Cold refrigerant passes from an expansion valve into the jacket round a freezing cylinder. This pipe joins the two. Distances count outward from the cylinder's axis.
- Jacket: inner face at 55.65 mm. A stainless socket, bore 6.5 mm, runs from there to 69.65 mm.
- Valve: brass socket for 6.35 mm tube, from 167 to its bottom at 173 mm, on the same line.
- The refrigerant must not be throttled where it enters the jacket.
- 20 bar, down to about -25 °C; both joints stay tight for life under foam and lagging.
- 300 a year.

Joints buried in foam and lagging can't be retightened, so both are brazed, and copper brazes well to stainless steel and to brass. Standard 6.35 mm refrigeration tube fits both sockets with a gap that draws in the filler.

A wall of 0.8 mm is ample: at 20 bar the hoop stress is 2 x 2.8 / 0.8 = 7 MPa. It leaves a bore of 4.75 mm.

The length is 117.35 mm. One end stands on the bottom of the valve's socket; the other ends flush with the jacket's inner face. It thus fills the whole 14 mm socket but doesn't stick out into the narrow refrigerant space. The pipe is straight, so it is simply sawn and deburred.

The model, in build123d:

```python
"""Inlet stub. It stands on z = 0, the end at the jacket's inner face, 55.65 from the cylinder's axis; z runs outward to the valve."""

from build123d import *

X, Y, Z = Vector(1, 0, 0), Vector(0, 1, 0), Vector(0, 0, 1)
CUT = Mode.SUBTRACT
BARREL_WALL = 1.5
JACKET_D = 114.3
LIQUID_D = 6.35
PIPE_WALL = 0.8
PIPE_X = 197
ELBOW = 18


def at(x, y, z, up=Z, side=None):
    """A place whose z axis points along up."""
    return Plane((x, y, z), x_dir=side or (Y if abs(up.X) > 0.9 else X), z_dir=up).location


def rod(d, start, length, way=Z, mode=Mode.ADD):
    with Locations(at(*start, way)):
        Cylinder(d / 2, length, align=(Align.CENTER, Align.CENTER, Align.MIN), mode=mode)


def round_tube(d, wall, length):
    rod(d, (0, 0, 0), length)
    rod(d - 2 * wall, (0, 0, 0), length, mode=CUT)


def stub_length():
    return PIPE_X - ELBOW - 6 - (JACKET_D / 2 - BARREL_WALL)


d = LIQUID_D
length = stub_length()

with BuildPart() as pipe:
    round_tube(d, PIPE_WALL, length)

result = pipe.part
```
